Four of these hold down a drone's battery hatch, so we need 600 a year. Crews undo them by hand several times a day, often with cold or wet fingers, and the aircraft lives outdoors.

Take the top of the lid as zero. The lid is 1.9 mm thick with a 5 mm hole. Under it sits a closed M4 nut of 304 stainless whose thread starts 7.4 mm down and ends 15.4 mm down; above the thread its bore is 4.4 mm. The nut's head stops the lid, so the screw only has to hold the lid against a soft gasket. It must never bottom in the nut.

Finger force and a soft gasket make this a question of grip, corrosion and thread wear, not strength. I turn it from 303 stainless bar, which cuts freely, needs no plating to wear off, and can be knurled in the same chucking, though the knurl isn't drawn. Run dry in a stainless nut several times a day, its thread could gall and seize, so it gets a dab of anti-seize grease, renewed as soon as the thread looks dry. A screw that turns roughly may already be galling, and is changed.

The shank is 13 mm long. It uses a little over 5 mm of the nut's thread and stops 2.4 mm short of the end. Behind the thread a relief, 3 mm across and 2 mm long, lets the threading tool run out, so the shoulder seats flat.

The shoulder is an 8 mm neck, wide enough to cover the 5 mm hole. It lifts the 10 mm head 4 mm off the lid, so fingertips get under and round it. The head is 7 mm high with its edges broken. The screw comes right out, which is simple but means it can be dropped.

The part in FreeCAD (millimetres):

```python
"""Thumb screw."""

import FreeCAD as App
import Part
from FreeCAD import Vector

KNOB_D, KNOB_H, KNOB_NECK_D, KNOB_NECK_H, KNOB_SHANK, KNOB_RELIEF = 10, 7, 8, 4, 13, (3, 2)
LEAD = 0.5  # lead-in chamfers


def half_section(*points):
    """A section of (radius, z) to revolve about Z."""
    corners = [Vector(x, 0, z) for x, z in points]
    return Part.Face(Part.makePolygon(corners + corners[:1]))


r, neck, top, (relief_d, relief) = KNOB_D / 2, KNOB_NECK_D / 2, KNOB_NECK_H + KNOB_H, KNOB_RELIEF
section = half_section((0, -KNOB_SHANK), (2 - LEAD, -KNOB_SHANK), (2, LEAD - KNOB_SHANK), (2, -relief), (relief_d / 2, -relief), (relief_d / 2, 0),
                       (neck, 0), (neck, KNOB_NECK_H), (r - LEAD, KNOB_NECK_H), (r, KNOB_NECK_H + LEAD), (r, top - 1), (r - 1, top), (0, top))

result = section.revolve(Vector(0, 0, 0), Vector(0, 0, 1), 360)
Part.show(result)
```
